Inside a robot's wrist, two short shafts each take their drive from a 20-tooth gear on the centre line, 27 mm away. Design one gear that serves both shafts.

The driving gears have module 1, profile shift +0.5 and an 8 mm face. Measured along the short shaft, one runs from −9.5 to −1.5 and the other from 1.5 to 9.5. The seat is 10.005 mm in diameter, between a spacer at 9.5 and a bearing at −10.5, with a 3 × 3 × 10 key standing 1.2 mm out. The ratio is 1.7:1. The pocket round each gear is 38 mm wide, and its end wall is 18.5 mm from the short shaft's axis.

A ring nut farther down the shaft is tightened with the gear in place. The nut has two 3 mm holes on a 22 mm circle, for a spanner with 2.8 mm pins.

Torque peaks at 8.5 Nm, in grease. Yearly need: 2,000.

The two driving gears lie on opposite sides of zero. I put the teeth at one end of a 19 mm hub, from −9.5 to −1.5. Turned end for end, the same gear then meets the other driver.

A ratio of 1.7 gives 34 teeth. The driver's shift is +0.5, so this gear takes −0.5 to keep 27 mm centres. It is 35 mm over the tips, 1.5 mm clear of the pocket on each side and 1 mm clear of its end wall.

Two 3 mm holes on a 22 mm circle let the spanner through the toothed disc. They fix the hub at 18 mm, which leaves 0.6 mm between hub and pin.

Tooth force is 8.5 / 0.017 = 500 N on 8 mm of face, so the gear is hobbed and case-hardened. The bore is ground to 9.98 mm and grips the shaft, with a broached keyway for the torque.

The part in FreeCAD (millimetres):

```python
"""Side gear."""

import math
import FreeCAD as App
import Part
from FreeCAD import Vector


def polar(radius, angle, about=(0, 0)):
    return about[0] + radius * math.cos(math.radians(angle)), about[1] + radius * math.sin(math.radians(angle))


def circle_of(count, diameter, first=0, about=(0, 0)):
    return [polar(diameter / 2, first + 360 * k / count, about) for k in range(count)]


HUB_FIT = 0.02

# Involute teeth of 20 degrees between two levels along Z; a tooth stands on +X. backlash: its thinning, times the module.
module, teeth, start, end, shift, backlash = 1, 34, -9.5, -1.5, -0.5, 0.02
tip = module * (teeth + 2 + 2 * shift)

# A parallel key to DIN 6885 on the +X side of a shaft.
shaft, key_width, key_height, sunk = 10, 3, 3, 1.8
keyway_depth = shaft / 2 - sunk + key_height + 0.2

hub_d, hub_end = 18, 9.5
bore_d = shaft - HUB_FIT
edge = 0.2
SPANNER_HOLES = circle_of(2, 22, 90)
spanner_d = 3


def half_section():
    """Half the section of the turned blank, with a chamfer on each edge that stands out."""
    tip_r, hub_r, bore_r = tip / 2, hub_d / 2, bore_d / 2
    points = [
        (tip_r - edge, start), (tip_r, start + edge), (tip_r, end - edge), (tip_r - edge, end),
        (hub_r, end), (hub_r, hub_end - edge), (hub_r - edge, hub_end),
        (bore_r + edge, hub_end), (bore_r, hub_end - edge), (bore_r, start + edge), (bore_r + edge, start),
    ]
    return Part.Face(Part.makePolygon([Vector(r, 0, z) for r, z in points + points[:1]]))


def gap_section(module, teeth, shift, backlash, pressure_angle=20):
    """The room between two involute teeth, centred on +X. Below the working flank it narrows in a straight line."""
    pressure = math.radians(pressure_angle)
    pitch_r = module * teeth / 2
    base_r, root_r, top_r = pitch_r * math.cos(pressure), pitch_r + (shift - 1.25) * module, pitch_r + (shift + 1.15) * module
    at_base = (math.pi / 2 - 2 * shift * math.tan(pressure) + backlash) / teeth - math.tan(pressure) + pressure
    low_r = base_r / math.cos(pressure - 0.15)
    radii = [low_r + (top_r - low_r) * share for share in (0, 0.15, 0.4, 0.7, 1)]
    angles = [math.degrees(at_base + math.tan(math.acos(base_r / r)) - math.acos(base_r / r)) for r in radii]
    left, right = ([Vector(*polar(r, side * a), 0) for r, a in zip(radii, angles)] for side in (1, -1))
    floor = [Vector(*polar(root_r, 0.8 * side * angles[0]), 0) for side in (1, -1)]
    path = [left[0], *floor, right[0]]
    left_flank, right_flank = Part.BSplineCurve(), Part.BSplineCurve()
    left_flank.interpolate(left[::-1])
    right_flank.interpolate(right)
    return Part.Wire([
        left_flank.toShape(),
        *(Part.LineSegment(a, b).toShape() for a, b in zip(path, path[1:])),
        right_flank.toShape(),
        Part.Arc(right[-1], Vector(top_r, 0, 0), left[-1]).toShape(),
    ])


def all_round(shape, count):
    return [shape.rotated(Vector(0, 0, 0), Vector(0, 0, 1), (k + 0.5) * 360 / count) for k in range(count)]


def tooth_gaps():
    face = Part.Face(gap_section(module, teeth, shift, backlash))
    face.translate(Vector(0, 0, start - 0.5))
    return all_round(face.extrude(Vector(0, 0, end - start + 1)), teeth)


# The seam of the turned faces lies in a tooth gap and in the keyway
section = half_section().rotated(Vector(0, 0, 0), Vector(0, 0, 1), 180 / teeth)
piece = section.revolve(Vector(0, 0, 0), Vector(0, 0, 1), 360)

holes = [Part.makeCylinder(spanner_d / 2, end - start + 1.2, Vector(x, y, start - 0.2)) for x, y in SPANNER_HOLES]
keyway = Part.makeBox(keyway_depth, key_width, hub_end - start, Vector(0, -key_width / 2, start))

piece = piece.cut(holes)
piece = piece.cut(tooth_gaps())
piece = piece.cut(keyway)

result = piece.removeSplitter()
Part.show(result)
```
